Cables for the vertical axis of an IC handling robot arrive in an energy chain behind the arm, while the carriage they follow runs in front of it; this part reaches over the arm and pulls the chain along. From the front face and middle of the carriage's adapter, which is 8 mm thick and 52 mm wide, the adapter's top edge has M4 threads 4 mm back at ±16 mm, and the chain's end piece has 4.5 mm holes 87 and 115 mm back, 7 mm to the left, about 5 mm above that edge; its hinged links begin 11 mm to the right of those holes. The vertical module stands against the adapter's front face, the arm passes 47 mm below the top edge, and the chain weighs down with about 5 N at 10 to 40 °C, on 60 machines a year with one each.

Both fixing faces are level and about 5 mm apart in height, so a flat plate does the job: 4.76 mm 6061-T6 sheet, laser-cut, tapped and anodised. No fold is needed.

The plate is 44 mm wide at the adapter, to take the two screws 32 mm apart. Farther back it narrows to 23 mm. Its right edge there stops 8 mm from the chain's screws, so no plate lies under the hinged links. The front edge is set 0.3 mm behind the adapter's face and can't hold the vertical module off its seat.

The chain's holes are tapped M4 through the sheet, which gives nearly seven turns of thread and saves loose nuts above the moving arm.

Sag is small. Even at 23 mm width throughout, 5 N at 93 mm from the adapter gives FL³/3EI = 0.09 mm.

CAD program (FreeCAD, mm):

```python
"""Y tow plate. Reaches from the top of the Z adapter over the arm to the chain."""

import math
import FreeCAD as App
import Part
from FreeCAD import Vector

RIGHT, UP = Vector(1, 0, 0), Vector(0, 0, 1)
CLEAR = {4: 4.5}
SLIM_TABLE = 50
Y_AT = Vector(10, 564, 0)
Z_PLATE_WALL = 8
HEAD_X = Y_AT.x + 294
Z_AT = Vector(HEAD_X, Y_AT.y - SLIM_TABLE - Z_PLATE_WALL, 1103)
LINK_PITCH = 15
LINK_HIGH = 18
LINK_BOLTS = [(20, -14), (20, 14)]
CHAIN_LIFT = 0.3
Y_TROUGH_FLOOR = 1019
Y_CHAIN_START = Vector(257, 607, Y_TROUGH_FLOOR + CHAIN_LIFT + LINK_HIGH / 2)
Y_CHAIN_LYING = 9
Y_CHAIN_BEND = 13
Y_CHAIN_LINKS = 27
TOW_PLATE_T = 4.76
TOW_PLATE_BOLTS = (-16, 16)


def outline(points):
    """A face through (u, v, corner radius)."""
    corners = [Vector(u, v, 0) for u, v, _ in points]
    arcs = []
    for i, (_, _, radius) in enumerate(points):
        corner = corners[i]
        back = (corners[i - 1] - corner).normalize()
        ahead = (corners[(i + 1) % len(corners)] - corner).normalize()
        half = back.getAngle(ahead) / 2
        reach = radius / math.tan(half)
        middle = corner + (back + ahead).normalize() * (radius / math.sin(half) - radius)
        arcs.append((corner + back * reach, middle, corner + ahead * reach))
    edges = []
    for i, (start, middle, end) in enumerate(arcs):
        edges.append(Part.LineSegment(arcs[i - 1][2], start).toShape())
        edges.append(Part.Arc(start, middle, end).toShape())
    return Part.Face(Part.Wire(edges))


def holes(spots, d, depth):
    return [Part.makeCylinder(d / 2, depth, Vector(*spot)) for spot in spots]


def chain_angles(travel=0):
    """How far each link is turned up from the trough when the axis has moved by travel."""
    lying = Y_CHAIN_LYING + travel / 2 / LINK_PITCH
    return [min(max(180 / Y_CHAIN_BEND * (n - lying + 0.5), 0), 180) for n in range(Y_CHAIN_LINKS)]


def chain_pins():
    """The place of each pin in the product, from the fixed end to the moving one."""
    pins = [Y_CHAIN_START]
    for angle in map(math.radians, chain_angles()):
        pins.append(pins[-1] + (RIGHT * math.cos(angle) + UP * math.sin(angle)) * LINK_PITCH)
    return pins


Y_TOW = chain_pins()[-1] - RIGHT * LINK_BOLTS[0][0] - UP * (LINK_HIGH / 2)

x, y = Y_TOW.x - HEAD_X, Y_TOW.y - Z_AT.y
plate = outline([(-22, 0.3, 2), (22, 0.3, 2), (22, 30, 5), (x + 8, 60, 5), (x + 8, y + 24, 2), (-22, y + 24, 2)])
plate = plate.extrude(Vector(0, 0, TOW_PLATE_T))
plate = plate.cut(
    holes([(u, Z_PLATE_WALL / 2, 0) for u in TOW_PLATE_BOLTS], CLEAR[4], TOW_PLATE_T)
    + holes([(x, y + v, 0) for _, v in LINK_BOLTS], 4, TOW_PLATE_T))

result = plate
Part.show(result)
```
